Design the nut that clamps an air cylinder to its bracket. The cylinder's nose passes through a 22 mm hole in the bracket. From the bracket's rear face the nose stands 14 mm forward, threaded M22 × 1.5 from 4 to 14 mm. The bracket is 4 to 6 mm thick, and the nut shouldn't stand beyond the nose.

When the cylinder pushes, the nut takes the reaction, 490 N at full pressure. Cylinders stand side by side at 40 mm pitch, and 3 mm must stay free between neighbouring nuts however they are turned. The station is wiped down wet. Quantity: 50,000 a year.

A 6 mm bracket leaves 8 mm of nose, so the nut is 7 mm thick. With a 4 mm bracket it still sits wholly on the thread.

The pitch allows 37 mm over the corners. The usual 34 mm hexagon for M22 exceeds that, so I take 29 mm across flats with the corners trimmed to 33 mm. That leaves 3.5 mm of metal between the thread's major diameter and the flat. The bearing face, out to 26.5 mm, has about 150 mm² and sees 3 MPa from the 490 N.

At 50,000 a year it pays to cold form the hexagon and both chamfers in two blows of C10C, then pierce and tap it. Turning it from hexagon bar would cut the whole 22 mm hole to chips. Nickel plating keeps off rust.

The part in build123d (millimetres):

```python
"""Mounting nut."""

from math import radians, tan
from build123d import *

NOSE_D = 22
NUT_FLATS, NUT_CORNERS, NUT_THICK = 29, 33, 7
NUT_FACE_D, NUT_FRONT_ANGLE, NUT_BACK_ANGLE = 26.5, 30, 15
NUT_SINK = 0.3  # countersink beyond the thread


def outline(points):
    """A half section through (diameter, z) points, on the XZ plane."""
    with BuildSketch(Plane.XZ) as section:
        Polygon(*[(d / 2, z) for d, z in points], align=None)
    return section.sketch


def nut_profile(corners, thick, face_d, front_angle, back_angle):
    """The outside of a nut over its corners, from the front face to the back one."""
    rise = (corners - face_d) / 2
    return [
        (face_d, 0),
        (corners, rise * tan(radians(front_angle))),
        (corners, thick - rise * tan(radians(back_angle))),
        (face_d, thick),
    ]


thread_d = NOSE_D
flats = NUT_FLATS
corners = NUT_CORNERS
thick = NUT_THICK
face_d = NUT_FACE_D
front_angle = NUT_FRONT_ANGLE
back_angle = NUT_BACK_ANGLE

with BuildPart() as nut:
    hole = [(thread_d + 2 * NUT_SINK, thick), (thread_d, thick - NUT_SINK), (thread_d, NUT_SINK), (thread_d + 2 * NUT_SINK, 0)]
    revolve(outline([*nut_profile(corners, thick, face_d, front_angle, back_angle), *hole]), Axis.Z)
    with BuildSketch():
        RegularPolygon(flats / 2, 6, major_radius=False)
    extrude(amount=thick, mode=Mode.INTERSECT)

result = nut.part
```
